- Job: stands on the lower deck of an underwater vehicle and carries one end of a cradle, a half shell that holds a cylindrical electronics housing.
- Datum: point on the deck below the housing's axis, in the plane of the cradle's end face. x points away from the housing, y to the cradle's side, z up.
- Housing axis: z = 71.
- Cradle: flat end face at x = 0, with an M4 thread at y = 37, z = 18. Its screw must be reached along x, as the cradle comes off for service while this part stays. At one of the vehicle's two places for this part, a frame post stands across the screw's line at x = 102.
- Deck: 15 mm polyethylene, 5.5 mm holes at x = 6 and 22, y = 23, screwed from below.
- Cable plugs leave the housing along x: keep a radius of 55 mm about its axis free, and everything above z = 45.
- Load: the housing's 35 N, all on one foot at worst.
- Salt water; 40 a year.

The foot has to fill the corner between deck, plugs and cradle, and at 40 a year a PETG print makes that shape without tooling. It prints on the face that meets the cradle. The hollow for the plugs then stands upright and needs no support, and the joint face comes out flat.

It is 30 mm long and 43 mm high. Its inner side is a cylinder of 56 mm radius about the housing's axis, and its outer side is a wide arc that broadens upwards from the deck. The upper corner is rounded to 20 mm, out of the way of hands at the plugs.

The two joints differ in use, but in both a metal screw turns in a metal thread. What they clamp is plastic, so they are tightened only lightly. Two M5 inserts in the base take the deck's screws, with about 20 mm of plastic above the deck there. The cradle's M4 screw clamps 8 mm and sits in an 8.6 mm bore open along x, so the 63 mm arm of a common 3 mm key reaches it with the foot in place. A key much longer than that does not go in where the post leaves 72 mm free.

The model, in CadQuery:

```python
"""Lower cradle foot.

The axes run as in the brief, but the origin lies on the housing's axis: the brief's datum is at (41, 0, -71).
"""

import cadquery as cq

CLEAR = {2.5: 2.9, 3: 3.4, 4: 4.5, 5: 5.5, 8: 8.5}
DECK_T = 15
BOTTOM_Z, MIDDLE_Z = 129, 296  # undersides
BOTTOM_TOP = BOTTOM_Z + DECK_T
HULL_D = 130
LOWER_Z = 215
CRADLE_L = 41
CRADLE_FOOT_L = 30
CRADLE_EDGE, CRADLE_LAND, CRADLE_BORE_R, CRADLE_WINDOW, BAND_OFFSET = 6, 30, 56, 56, 2.5
HULL_BAND_R = HULL_D / 2 + BAND_OFFSET
CRADLE_FOOT_WS = (66, 62)  # upper, lower
CRADLE_UP, CRADLE_DOWN = MIDDLE_Z - LOWER_Z, BOTTOM_TOP - LOWER_Z
CRADLE_BOLT, CRADLE_BOLT_GRIP, CRADLE_SCREWS = (37, 53), 8, [(47, 23), (63, 23)]


def insert_hole(body, plane, points, d, length):
    body = body.copyWorkplane(plane).pushPoints(points).circle((d + 1) / 2).cutBlind(length)
    return body.copyWorkplane(plane).pushPoints(points).circle((d + 0.4) / 2).cutBlind(length + 3)


deck_z = CRADLE_DOWN
width = CRADLE_FOOT_WS[1]
end = CRADLE_L + CRADLE_FOOT_L
top_z, corner_r = -CRADLE_WINDOW / 2, 20

inner_face = cq.Workplane("YZ", origin=(CRADLE_L, 0, 0))
end_face = cq.Workplane("YZ", origin=(end, 0, 0))
deck_face = cq.Workplane("XY", origin=(0, 0, deck_z))

# The foot continues the cradle's flared outline
part = (
    inner_face
    .moveTo(CRADLE_LAND, CRADLE_DOWN)
    .threePointArc((HULL_BAND_R + BAND_OFFSET, 0), (CRADLE_LAND, CRADLE_UP))
    .lineTo(CRADLE_EDGE, CRADLE_UP)
    .lineTo(CRADLE_EDGE, CRADLE_DOWN)
    .close()
    .extrude(CRADLE_FOOT_L)
)

side_profile = (
    cq.Workplane("XZ")
    .moveTo(CRADLE_L, top_z)
    .lineTo(end - corner_r, top_z)
    .tangentArcPoint((end, top_z - corner_r), relative=False)
    .lineTo(end, deck_z)
    .lineTo(CRADLE_L, deck_z)
    .close()
    .extrude(-width)
)
part = part.intersect(side_profile)

part = part.copyWorkplane(inner_face).circle(CRADLE_BORE_R).cutBlind(CRADLE_FOOT_L)
part = (
    part.copyWorkplane(end_face)
    .pushPoints([(CRADLE_BOLT[0], -CRADLE_BOLT[1])])
    .cboreHole(CLEAR[4], 2 * 4.3, CRADLE_FOOT_L - CRADLE_BOLT_GRIP)
)
part = insert_hole(part, deck_face, CRADLE_SCREWS, 5, 10)

result = part
```
